Moving half of a flat-faced coolant valve: a 14.3 mm plug nose pushes it open, a spring shuts it. Datum: the closed face, positive toward the hose.

- Body: 14.37 mm bore, with an O-ring centred at 2.65 that seals on 14.3 mm. The bore opens at 17.8 into a 16.2 mm chamber; that shoulder is the closed stop.
- Fixed stem: 9.45 mm head flush with the datum, O-ring centred at 5.3 that seals on 9.5 mm. Behind 10.3 it is 4 mm thick.
- Order: the plug is sealed after about 3 mm of travel; only then may the stem ring open.
- Stroke: 13.2 mm, with a stop at 13.6 against a flat support face at 32.7.
- Spring: 12.3 mm outside, 53 mm free, 1.01 N/mm, solid at 12.1 mm, rear seat at 34.7. It must shut the valve against 19 N of drag.
- 30 bar on the closed valve presses it on its stop with about 300 N, spring included.
- Water-glycol at 5 to 65 °C, 50,000 a year.

Two O-rings wipe this sleeve, one outside and one inside, and a pit on either land would leak. It is therefore stainless 316, turned with both lands in one chucking and then ground.

Each land has a 20 degree lead-in, so the sleeve slides back under its rings without cutting them. The inner one opens to 10.4 mm and ends 1.24 mm behind the face. The stem ring is therefore released after 4.1 mm, about 1 mm after the plug is sealed.

The spring's pocket, 12.7 mm wide, starts 6.4 mm behind the face. The spring is 28.3 mm long when shut and gives 25 N, above the drag. Fully open it is 14.7 mm long, still clear of solid. The wall round the pocket is 0.8 mm.

A 16 mm flange at the tail meets the body's shoulder and guides the tail in the chamber. The overall length of 19.1 mm puts the rear stop at 13.6 mm.

The part in CadQuery (millimetres):

```python
"""Valve sleeve."""

from math import radians, tan
import cadquery as cq

EDGE = 0.2
CHAMFER = 0.3
LEAD = 0.5
PLAY = 0.1  # on the diameter of what slides
PLUG_D = 14.3
STROKE = 13.2
ENTRY, FLOW_D = 30.7, 9.5
OVERTRAVEL = 0.4  # the rear stop lies so much beyond the stroke
FACE_Z = ENTRY - STROKE
KEEPER_L = 8.1
KEEPER_Z = 4.5
KEEPER_STROKE = 5.8
GUIDE_L = 4.1
BODY_Z = KEEPER_Z + KEEPER_L + KEEPER_STROKE - GUIDE_L
BODY_L = 36.7
VALVE_STOP = 21
CHAMBER_D = 16.2
SPIGOT_L = 0.8
SUPPORT_Z = BODY_Z + BODY_L - SPIGOT_L
VALVE_STROKE = STROKE + OVERTRAVEL
VALVE_L, VALVE_FLANGE = SUPPORT_Z - FACE_Z - VALVE_STROKE, BODY_Z + VALVE_STOP - FACE_Z
VALVE_FLANGE_D, POCKET_D, VALVE_SEAT = CHAMBER_D - 2 * PLAY, 12.7, 6.4  # the flange guides its tail and lets coolant by
VALVE_TIP_D, VALVE_MOUTH_D, LEAD_ANGLE = 13.9, 10.4, 20  # lead-ins for the bore ring and the stem ring


def revolved(profile):
    """Revolves (diameter, z) corners, listed from front to rear, about the axis."""
    points = [(0, profile[0][1]), *[(d / 2, z) for d, z in profile], (0, profile[-1][1])]
    return cq.Workplane("XZ").polyline(points).close().revolve(360, (0, 0, 0), (0, 1, 0))


def cone_l(d1, d2, angle=45):
    """Length of a cone between two diameters, at an angle to the axis."""
    return abs(d1 - d2) / 2 / tan(radians(angle))


VALVE_OUTSIDE = [(VALVE_TIP_D, 0), (PLUG_D, cone_l(PLUG_D, VALVE_TIP_D, LEAD_ANGLE)), (PLUG_D, VALVE_FLANGE),
                 (VALVE_FLANGE_D, VALVE_FLANGE), (VALVE_FLANGE_D, VALVE_L - EDGE), (VALVE_FLANGE_D - 2 * EDGE, VALVE_L)]
VALVE_BORE = [(VALVE_MOUTH_D, 0), (FLOW_D, cone_l(VALVE_MOUTH_D, FLOW_D, LEAD_ANGLE)), (FLOW_D, VALVE_SEAT - EDGE), (FLOW_D + 2 * EDGE, VALVE_SEAT),
              (POCKET_D, VALVE_SEAT), (POCKET_D, VALVE_L - LEAD), (POCKET_D + 2 * CHAMFER, VALVE_L)]

valve = (
    revolved(VALVE_OUTSIDE)
    .faces("<Z").edges().fillet(EDGE)  # tip
    .edges("%CIRCLE").edges(cq.selectors.RadiusNthSelector(-1)).edges("<Z").fillet(EDGE)  # front of the flange
    .cut(revolved(VALVE_BORE))
)

result = valve
```
